The base carries a folding post for an ice fishing stand; 150 are needed a year. Measure x forward from the post's centre line and heights from the underside. The post is 89 mm wide and 32 thick, flush with the base's rear long edge. It hinges 74 mm up, and its foot reaches 55 mm below the hinge. The foot's rear corner, at x = -27, must land on the base as the upright stop. Its front corner swings at 59.5 mm radius as the post folds forward to nearly level. An 89 mm wide upright is held to the rear edge by three 4 mm wood screws at x = -30, 0 and 30, 8 mm up. Two strips lie underneath at x = 188 and -82, each on two such screws 24 mm apart. Leg pivots at x = 188, 62 mm apart, need M5 lock nuts, 8 mm across flats, held from turning. A fish puts 3.3 N m on the hinge, in wet and frost.

A planed pine board, 305 x 89 x 19 mm, does this with routing and drilling only. Its 19 mm thickness puts the top exactly at the post's foot. It runs 100 mm behind the post and 205 ahead. The folded post's edge passes 10.5 mm above the board at the hinge, so it comes to rest on the front end about 3° past level.

The swinging corner dips 59.5 - 55 = 4.5 mm below the top, so a hollow 5 mm deep is routed there. It is 48 mm long and ends at x = -24, which leaves wood under the rear corner.

Each lock nut sits in a slot 8.2 mm wide and 11 deep, cut across the board so that hard end grain bears on the flats. A shallow round seat takes the washer. The edge screws get 27 mm deep pilots, and the middle one passes 4.6 mm under the hollow. Top edges are rounded to 3 mm, the lower ones to 1.

The model, in build123d:

```python
"""Base. Origin: under the post's middle, on the underside's centre line."""

from build123d import *

BOARD_W, BOARD_T = 89, 19
BASE_L, BASE_TAIL, BASE_TOP, BASE_ROUND, BASE_CORNER = 305, 100, 34, 3, 4
EASE = 1
CLEAT_X, REAR_FOOT_X = 188, -82
STRIP_SCREW_Y = 12
NUT_SLOT_W, NUT_SLOT_L, NUT_SLOT_R, NUT_SLOT_DEPTH = 8.2, 14, 3, 11  # end grain holds the leg nut's flats
WASHER_SEAT_D, WASHER_SEAT_DEPTH = 11, 1.5
HOLLOW_L, HOLLOW_DEPTH, HOLLOW_R = 48, 5, 3  # the post's corner swings through it
UPRIGHT_SCREW_X, UPRIGHT_SCREW_Z = (-30, 0, 30), 23
LEG_SPACING = 62
POST_T = 32
PILOT_4 = 2.7
HALF_W = BOARD_W / 2
BASE_BOTTOM = BASE_TOP - BOARD_T
HOLLOW_Y = HALF_W - POST_T - 1
LEG_NUTS = [(CLEAT_X, side * LEG_SPACING / 2) for side in (-1, 1)]
STRIP_PILOT_DEPTH, UPRIGHT_PILOT_DEPTH = 15, 27


def base_outline():
    with BuildSketch() as outline, Locations((BASE_L / 2 - BASE_TAIL, 0)):
        RectangleRounded(BASE_L, BOARD_W, BASE_CORNER)
    return outline.sketch


with BuildPart() as base:
    extrude(base_outline(), amount=BOARD_T)
    fillet(base.edges().group_by(Axis.Z)[-1], BASE_ROUND)
    fillet(base.edges().group_by(Axis.Z)[0], EASE)
    with BuildSketch(Plane.XY.offset(BOARD_T)), Locations((0, HOLLOW_Y)):
        RectangleRounded(HOLLOW_L, POST_T + 10, HOLLOW_R, align=(Align.CENTER, Align.MIN))
    extrude(amount=-HOLLOW_DEPTH, mode=Mode.SUBTRACT)
    with BuildSketch(), Locations(*LEG_NUTS):
        RectangleRounded(NUT_SLOT_W, NUT_SLOT_L, NUT_SLOT_R)
    extrude(amount=NUT_SLOT_DEPTH, mode=Mode.SUBTRACT)
    with Locations(*LEG_NUTS):
        Hole(WASHER_SEAT_D / 2, WASHER_SEAT_DEPTH)
    with Locations((CLEAT_X, 0), (REAR_FOOT_X, 0)), GridLocations(0, 2 * STRIP_SCREW_Y, 1, 2):
        Hole(PILOT_4 / 2, STRIP_PILOT_DEPTH)
    with Locations(*[Location((x, HALF_W, UPRIGHT_SCREW_Z - BASE_BOTTOM), (90, 0, 0)) for x in UPRIGHT_SCREW_X]):
        Hole(PILOT_4 / 2, UPRIGHT_PILOT_DEPTH)

result = base.part
```
